- Holds four AA cells under a toy's tail, loaded from below, and carries the main board.
- Datum: centre of the cells; x forward, z up.
- Cells: up to 14.5 × 50.5 mm, lying along y at 15 mm pitch; 92 g together.
- Contacts screwed down at (±15, −21.5), (0, 21.5), (±22.5, 21.5), feet at z = 12.5 reaching 7 mm inboard. Leaves, 6 mm wide, pass down at |y| = 24.2 to 27.5, and each takes up to 8 N at z = 0. The first three contacts have two leaves.
- Main board: underside z = 17.5, screws at (±22, ±11).
- Belly: screw bosses at (38.4, ±14, 10.9) and (−43.4, ±10.5, −2.2), driven 42° off vertical, tops leaning backward. Its curved shell, 2.2 mm thick, surrounds the tray, which stays 0.1 mm inside it.
- Battery cover: a tab 12 mm wide, centred on y = 0, passes back under the rear wall to x = −34, its top at z = −8.6.
- Drops from 850 mm.
- 200,000 a year.

Cells below, contacts and board above: a roofed tray separates them, so a child's parent changing cells sees no electronics. ABS, moulded, gives all the bosses in one piece.

The inside is 60.4 × 55.2 mm. The roof lies 7.5 mm above the cells' axis, leaving 0.25 mm over the thickest cell, with low ribs between neighbours. Slots 7.2 mm wide let the leaves down through the roof.

The cells lie head to tail, and a tray without polarity marks wouldn't show a parent which way each one goes: one put in backwards is charged by the other three, and can leak or burst. So + and − signs 4 mm high are sunk 0.3 mm into the roof's underside over each cell, at |y| = 17: the + on the +y side at x = 22.5 and −7.5, and on the −y side at x = 7.5 and −22.5. Being sunk, they take nothing from the gap over the cells, and they leave 1.2 mm of the 1.5 mm roof.

The leaves try to tip their contact. On a double one, 2 × 8 N at 12.5 mm below the foot is 200 N mm. A rib under the foot's inner end, about 6.5 mm from the screw, takes 200 / 6.5 = 31 N in compression, so the small screw is not left to resist it alone.

Four ears lean 42° so that their screws seat square on the belly's bosses. Their holes are slots, which the mould can form while opening straight. Four taller bosses lift the board clear of the contacts' screws.

The model, in FreeCAD:

```python
"""Battery box."""

import math
import FreeCAD as App
import Part
from FreeCAD import Vector

WALL, DRAFT, SKIN_DRAFT = 2.2, 0.6, 0.026  # shells; degrees on ribs and bosses; slope of the skin at a parting
SHUT_OFF = 3
PILOT = 2.1
CLEAR = 2.9
BOSS = 5.5
SMALL_PILOT = 1.75
SMALL_BOSS = 4.6
HIP_Z = 77
LEAN = 42
TORSO = App.Placement(Vector(0, 0, HIP_Z), App.Rotation(Vector(0, 1, 0), -LEAN))
TORSO_ROWS = [(-140, 0, 58, 58, 58, 2.2, 2.3), (-132, 17, 39, 51, 74, 2.2, 2.5), (-118, 27, 20, 42, 75, 2.3, 2.8), (-100, 34, 0, 32, 70, 2.6, 3),
              (-62, 43, -28, 16, 69, 2.7, 2.9), (-30, 47, -41, 7, 69, 2.7, 2.6), (0, 48, -44, 4, 69, 2.7, 2.4), (34, 46, -36, 8, 69, 2.7, 2.4),
              (58, 41, -20, 13, 71, 2.5, 2.4), (74, 35, -5, 23, 83, 2.4, 2.5), (86, 29, 12, 49, 95, 2.1, 2.3), (100, 27.5, 30.5, 66, 108, 2, 2.1),
              (116, 27, 49, 84, 125, 2, 2)]
CELL_X = -69.5
CELL_Z = 26
CELL_PITCH = 15
BAY_HALF, BAY_ROOF, BAY_WALL, BAY_PARTING = 27.6, 7.5, 1.5, -4
BAY_EARS = [((-50, 14), -9), ((-50, -14), -9), ((-119.5, 10.5), 36), ((-119.5, -10.5), 36)]
CONTACT_Z = 12.5
CONTACT_SCREW_Y = 21.5
CONTACT_FOOT = -7
MAIN_BOARD_Z = 17.5
MAIN_SCREWS = [(22, 11), (-22, -11), (22, -11), (-22, 11)]
MARK_Y, MARK_L, MARK_W, MARK_DEPTH = 17, 4, 0.8, 0.3  # polarity signs: place, and length, width and depth of their strokes


def sculpted(rows, wall, along=120, around=48, past=4.0):
    """The room inside the lower half of a smooth body along X, which runs past the parting.
    A row is x, half width, bottom, parting, top, and fullness above and below (2 is an ellipse)."""
    xs = [float(r[0]) for r in rows]
    middle, squares = Part.BSplineCurve(), Part.BSplineCurve()
    middle.interpolate(Points=[Vector(x, mid, full) for x, _, _, mid, _, _, full in rows], Parameters=xs)
    squares.interpolate(Points=[Vector(x, half ** 2, (mid - low) ** 2) for x, half, low, mid, *_ in rows], Parameters=xs)

    def sizes(x):
        m, s = middle.value(x), squares.value(x)
        return m.y, math.sqrt(max(s.y, 0.01)), math.sqrt(max(s.z, 0.01)), m.z

    def point(x, turn):
        mid, half, high, n = sizes(x)
        c, s = math.cos(turn), math.sin(turn)
        r = (abs(c) ** n + abs(s) ** n) ** (-1 / n)
        if 0 <= turn <= math.pi:
            c, s = r * c, r * s
        else:
            c, s = math.copysign(1, math.pi / 2 - turn), min(turn, math.pi - turn)
        return Vector(x, (half - min(SKIN_DRAFT * high, half / 4) * s) * c, mid - high * s)

    def inset(x, turn):
        p = point(x, turn)
        normal = (point(x, turn + 1e-3) - p).cross(point(x + 1e-3, turn) - p)
        normal.normalize()
        return p + normal * wall

    fine = [xs[0] + (xs[-1] - xs[0]) * (1 - math.cos(math.pi * k / 400)) / 2 for k in range(401)]
    fine = [x for x in fine if min(sizes(x)[1:3]) > 1 + wall]
    run = [0.0]
    for a, b in zip(fine, fine[1:]):
        run.append(run[-1] + math.hypot(b - a, max(abs(u - v) for u, v in zip(sizes(a)[:3], sizes(b)[:3]))))
    sections = []
    for k in range(along + 1):
        s = run[-1] * k / along
        i = max(j for j in range(len(run) - 1) if run[j] <= s)
        x = fine[i] + (fine[i + 1] - fine[i]) * (s - run[i]) / (run[i + 1] - run[i])
        extra = past / math.hypot(sizes(x)[2], past)
        points = [inset(x, (math.pi + 2 * extra) * j / around - extra) for j in range(around + 1)]
        if k in (0, along):
            points = [Vector(points[around // 2].x, p.y, p.z) for p in points]
        sections.append(points)

    surface = Part.BSplineSurface()
    surface.approximate(Points=sections, DegMin=3, DegMax=3, Continuity=2, Tolerance=0.06, ParamType="ChordLength")
    skin = surface.toShape()
    edges = sorted(skin.Edges, key=lambda e: abs(e.Vertexes[-1].X - e.Vertexes[0].X))
    ends, rims = edges[:2], edges[2:]
    faces = [skin, Part.makeRuledSurface(rims[0], rims[1])]
    for e in ends:
        chord = Part.makeLine(e.Vertexes[0].Point, e.Vertexes[-1].Point)
        faces.append(Part.Face(Part.Wire([e, chord])))
    sewn = Part.makeCompound(faces)
    sewn.sewShape()
    shell = sewn.Shells[0]
    solid = Part.Solid(shell)
    if solid.Volume < 0:
        shell.reverse()
        solid = Part.Solid(shell)
    return solid


def post(at, d, tip, root):
    """A round boss or core pin along Z: d across at its tip, wider at its root."""
    wide = d / 2 + abs(root - tip) * math.tan(math.radians(DRAFT))
    return Part.makeCone(d / 2, wide, abs(root - tip), Vector(at[0], at[1], tip), Vector(0, 0, root - tip))


def pilot(at, mouth, floor, d=PILOT):
    """The cored hole for a thread-forming screw: d across at the mouth, with draft."""
    return post(at, d - 2 * abs(mouth - floor) * math.tan(math.radians(DRAFT)), floor, mouth)


def contour(corners, grow=0.0, z=0.0):
    """A closed outline through corners (x, y) or (x, y, radius), anticlockwise, moved outward by grow."""
    spots, ends = [Vector(c[0], c[1], z) for c in corners], []
    for k, p in enumerate(spots):
        a, b = p - spots[k - 1], spots[(k + 1) % len(spots)] - p
        a.normalize()
        b.normalize()
        turn = math.atan2(a.cross(b).z, a.dot(b))
        out = Vector(a.y + b.y, -a.x - b.x, 0)
        out.normalize()
        p = p + out * (grow / math.cos(turn / 2))
        if len(corners[k]) > 2:
            r = max(corners[k][2] + grow, 0.2)
            reach = r * math.tan(turn / 2)
            ends.append((p - a * reach, p - out * (r / math.cos(turn / 2) - r), p + b * reach))
        else:
            ends.append((p,))
    edges = []
    for here, following in zip(ends, ends[1:] + ends[:1]):
        if len(here) > 1:
            edges.append(Part.Arc(*here).toShape())
        edges.append(Part.makeLine(here[-1], following[0]))
    return Part.Wire(edges)


def slab(corners, tip, root, grow=0.0, draft=DRAFT):
    """A wall, rib or pocket along Z: the outline at its tip, wider at its root."""
    wide = grow + abs(root - tip) * math.tan(math.radians(draft))
    return Part.makeLoft([contour(corners, grow, tip), contour(corners, wide, root)], True, True)


def oblong(x0, x1, y0, y1, r=0):
    """The corners of a rectangle."""
    (x0, x1), (y0, y1) = sorted((x0, x1)), sorted((y0, y1))
    return [(x, y, r) if r else (x, y) for x, y in ((x0, y0), (x1, y0), (x1, y1), (x0, y1))]


def block(x0, x1, y0, y1, z0, z1):
    return Part.makeBox(x1 - x0, abs(y1 - y0), z1 - z0, Vector(x0, min(y0, y1), z0))


BAY = App.Placement(Vector(CELL_X, 0, CELL_Z), App.Rotation())
TORSO_IN_BAY = BAY.inverse() * TORSO


def bay_ears():
    """For each ear: its plate, which lies square to the belly's draw, the room under it, and its screw's slot."""
    ears, foot = [], block(-40, 0, -30, 30, BAY_ROOF, 20)  # the rear ears rise above the roof, and join it by a foot
    for (u, y), w in BAY_EARS:
        x, _, z = TORSO_IN_BAY.multVec(Vector(u, y, w + WALL / 2))
        reach = 4 - (15 - z) * math.tan(math.radians(SHUT_OFF))
        corners = oblong(math.copysign(2 * CELL_PITCH + 0.15, x), x + math.copysign(reach, x), y - 3.5, y + 3.5)
        plan = slab([(a, b, 2) if abs(a) > abs(x) else (a, b) for a, b in corners], 15, -20, -0.3, SHUT_OFF)
        to_face, to_seat = (block(u - 40, u + 40, -30, 30, w - 40, high).transformed(TORSO_IN_BAY.toMatrix()) for high in (w + WALL, w))
        under = plan.common(to_seat).cut(foot)
        slot = slab(oblong(x - 1.85, x + 1.85, y - CLEAR / 2, y + CLEAR / 2, 0.8), 15, -20, -0.1)
        ears.append((plan.common(to_face).cut(under), under, slot.common(to_face)))
    return ears


CONTACTS = [(CELL_PITCH, -1), (-CELL_PITCH, -1), (0, 1), (1.5 * CELL_PITCH, 1), (-1.5 * CELL_PITCH, 1)]

inside = oblong(-2 * CELL_PITCH - 0.2, 2 * CELL_PITCH + 0.2, -BAY_HALF, BAY_HALF, 0.5)
top, xs = BAY_ROOF + BAY_WALL, [CELL_PITCH * (1.5 - k) for k in range(4)]
contacts = [(x, side * CONTACT_SCREW_Y) for x, side in CONTACTS]
bay, (plates, under, slots) = slab(inside, BAY_ROOF, -21), zip(*bay_ears())

part = slab(inside, top, BAY_PARTING, BAY_WALL + 0.1).fuse(slab(inside, 2 * BAY_PARTING - top, BAY_PARTING, BAY_WALL + 0.1))
part = part.cut(bay)
part = part.common(sculpted(TORSO_ROWS, WALL + 0.1).transformed(TORSO_IN_BAY.toMatrix()))
part = part.fuse([slab(oblong(x - 0.5, x + 0.5, -15, 15), 3.2, BAY_ROOF + 0.5) for x in (-CELL_PITCH, 0, CELL_PITCH)])
part = part.fuse([post(p, SMALL_BOSS, CONTACT_Z, top - 0.5) for p in contacts] + [post(p, BOSS, MAIN_BOARD_Z, top - 0.5) for p in MAIN_SCREWS])
# A rib under the heel of each contact keeps the leaf's push from tipping it
heel = CONTACT_SCREW_Y + CONTACT_FOOT
part = part.fuse([slab(oblong(x - 2.5, x + 2.5, side * heel, side * (heel + 1)), CONTACT_Z, top - 0.5) for x, side in CONTACTS])
part = part.fuse([plate.cut(bay) for plate in plates])
part = part.cut([*under, *slots, slab(oblong(-35, -29, -8, 8), -7, -20)])  # the notch takes the cover's tab
part = part.cut([block(x - 3.6, x + 3.6, side * 24.2, side * (BAY_HALF - 0.1), BAY_ROOF - 1, 15) for x in xs for side in (1, -1)])
part = part.cut([pilot(p, CONTACT_Z, BAY_ROOF - 1, SMALL_PILOT) for p in contacts] + [pilot(p, MAIN_BOARD_Z, top) for p in MAIN_SCREWS])
# A + and a - are sunk into the roof over each cell; the cells lie head to tail, so the + changes sides
for k, x in enumerate(xs):
    plus = MARK_Y * (-1) ** k
    strokes = [(plus, MARK_W, MARK_L), (-plus, MARK_W, MARK_L), (plus, MARK_L, MARK_W)]
    part = part.cut([slab(oblong(x - a / 2, x + a / 2, y - b / 2, y + b / 2), BAY_ROOF + MARK_DEPTH, BAY_ROOF - 1) for y, a, b in strokes])

result = part.removeSplitter()
Part.show(result)
```
